Inside a flow cytometer, this wall keeps leaks from valves and hoses away from the electronics, and carries parts on both faces. 600 a year.

In mm: x forward, y right, z above the bench. The wet face is y 50. The wall fills the space between floor (z 18) and deck (z 168.6), rear panel (x -201) and sample bay (x 45). M4 screws, x/y: from below -150/39 and 10/39, from above -150/63 and -34/63. Pump motors hang on the wet side down to z 149, out to y 44.

Wet face, M3:
- valves, holes 27 apart: x -150, -112, -74, -36, z 50
- sensors, likewise: x -105, -67, -29, z 100
- dampers, three holes on a 39 circle, one on top: x -160 and 15, z 112

Dry side: circuit board, back at y 60, centre x -115, z 100, M3 at ±80/±45, 0/-20, 0/24 from there. Cables cross at x 15, z 46 in a 25 mm grommet. The deck's load is under 128 N. Drips may hold bleach.

One sheet both parts wet from dry and carries the units on each side. It is aluminium 5052-H32, 2.28 mm thick, laser-cut, folded and tumbled. Drips with bleach would pit the bare sheet, so it is powder-coated all over, about 0.08 mm thick, after the nuts and standoffs are pressed in and with their threads plugged. As drawn it fails on one need: leaks can get past its floor flange. If the whole 128 N stood on its two upper flanges, at the screws 12 mm off the middle of the sheet, the wall under them would see 128 / (2 x 50 x 2.28) = 0.6 MPa from the weight and 128 x 12 / (2 x 50 x 2.28² / 6) = 18 MPa from bending. The sheet yields at about 190 MPa.

The floor flange runs the full length and points to the wet side. A drip has to creep under 26 mm of it to reach the electronics, or run as far past its ends, where about 0.9 mm is open at the rear panel and 0.2 mm at the sample bay. Liquid does creep through such a joint, so a bead of neutral-cure silicone on the floor must run along the flange's wet edge and close both ends.

The two upper flanges point the other way. On the wet side they would reach y 26 and run into the motors, which come out to y 44. They are 50 mm long, one at each deck screw.

Valves, sensors and dampers screw into 20 press-in nuts, so nobody has to hold a nut behind the circuit board. The board stands on six pressed-in standoffs. The bare sheet ends 0.3 mm short of deck and sample bay, which allows for the coat and for folding errors.

CAD program (CadQuery, mm):

```python
"""Splash wall. x and z are as in the brief; y counts from the wet face, which is the brief's y 50."""

import math

import cadquery as cq

CLINCH = {3: (4.2, 6.3, 1.5), 4: (5.4, 7.9, 2), 5: (6.4, 8.7, 2), 6: (8.7, 11, 4)}  # hole, body, height
THICK, THIN = 3.04, 2.28
REAR = -201
LOW = 15
FLOOR = LOW + THICK
LIP = 26
DECK_TOP, DECK_T = 175, 6.35
DECK_LOW = DECK_TOP - DECK_T
SPLASH_Y = 50
BAY_X = 45
FLOOR_SCREWS = [(-150, 39), (10, 39), (85, -3), (150, -3)]  # two for the splash wall, two for the bay
DECK_SCREWS = [(-150, 63), (-34, 63), (150, -3), (-183, 155), (-52, 155), (93, 155)]
DAMPERS, VALVES = [(-160, 112), (15, 112)], [(x, 50) for x in (-150, -112, -74, -36)]  # x, z on the splash wall
SENSORS = [(x, 100) for x in (-105, -67, -29)]  # suction in the cell, delivery of the sheath pump and of the waste pump
WIRE_HOLE = (15, 46)
BOARD_AT = (-115, 100)
BOARD_HOLES = [(x, y) for x in (-80, 80) for y in (-45, 45)] + [(0, -20), (0, 24)]
EAR_HOLES = [(-13.5, 0), (13.5, 0)]  # of valves and sensors
DAMPER_HOLES = [(19.5 * math.cos(math.radians(a)), 19.5 * math.sin(math.radians(a))) for a in (90, 210, 330)]
CABLE_HOLE = 25


def block(x0, x1, y0, y1, z0, z1):
    return cq.Workplane("XY", origin=(x0, y0, z0)).box(x1 - x0, y1 - y0, z1 - z0, centered=False)


def bores(plane, d, places, deep=12):
    return plane.pushPoints(places).circle(d / 2).extrude(deep, both=True)


def flange(x, y, z, out, way, length, height, t=THIN):
    """A bend and its flange: the outer corner is at y, z, the sheet ends toward out (in z), the flange points that way (in y)."""
    return (
        cq.Workplane("YZ", origin=(x, 0, 0))
        .moveTo(y, z - out * 2.5 * t)
        .lineTo(y, z - out * 2 * t)
        .tangentArcPoint((y + way * 2 * t, z), relative=False)
        .lineTo(y + way * height, z)
        .lineTo(y + way * height, z - out * t)
        .lineTo(y + way * 2 * t, z - out * t)
        .tangentArcPoint((y + way * t, z - out * 2 * t), relative=False)
        .lineTo(y + way * t, z - out * 2.5 * t)
        .close()
        .extrude(length / 2, both=True)
    )


WET_HOLES = [(x + dx, z + dz) for x, z in VALVES + SENSORS for dx, dz in EAR_HOLES]
WET_HOLES += [(x + dx, z + dz) for x, z in DAMPERS for dx, dz in DAMPER_HOLES]
BOARD = [(BOARD_AT[0] - x, BOARD_AT[1] + y) for x, y in BOARD_HOLES]  # seen from behind

start, end = REAR + 1, BAY_X - 0.3  # the sheet is drawn bare; its powder coat adds about 0.08 all over
wall = block(start, end, 0, THIN, FLOOR + 2.5 * THIN, DECK_LOW - 0.3)
wall = wall.union(flange((start + end) / 2, THIN, FLOOR, -1, -1, end - start, LIP))

# flanges under the deck, with a relief at each end
for x, _ in DECK_SCREWS[:2]:
    wall = wall.cut(block(x - 25 - THIN, x + 25 + THIN, -1, THIN + 1, DECK_LOW - 2.5 * THIN, DECK_LOW + 1))
    wall = wall.union(flange(x, 0, DECK_LOW, 1, 1, 50, LIP))

result = (
    wall
    .cut(bores(cq.Workplane("XY", origin=(0, -SPLASH_Y, FLOOR)), CLINCH[4][0], FLOOR_SCREWS[:2]))
    .cut(bores(cq.Workplane("XY", origin=(0, -SPLASH_Y, DECK_LOW)), CLINCH[4][0], DECK_SCREWS[:2]))
    .cut(bores(cq.Workplane("XZ"), CLINCH[3][0], WET_HOLES + BOARD))
    .cut(bores(cq.Workplane("XZ"), CABLE_HOLE, [WIRE_HOLE]))
)
```
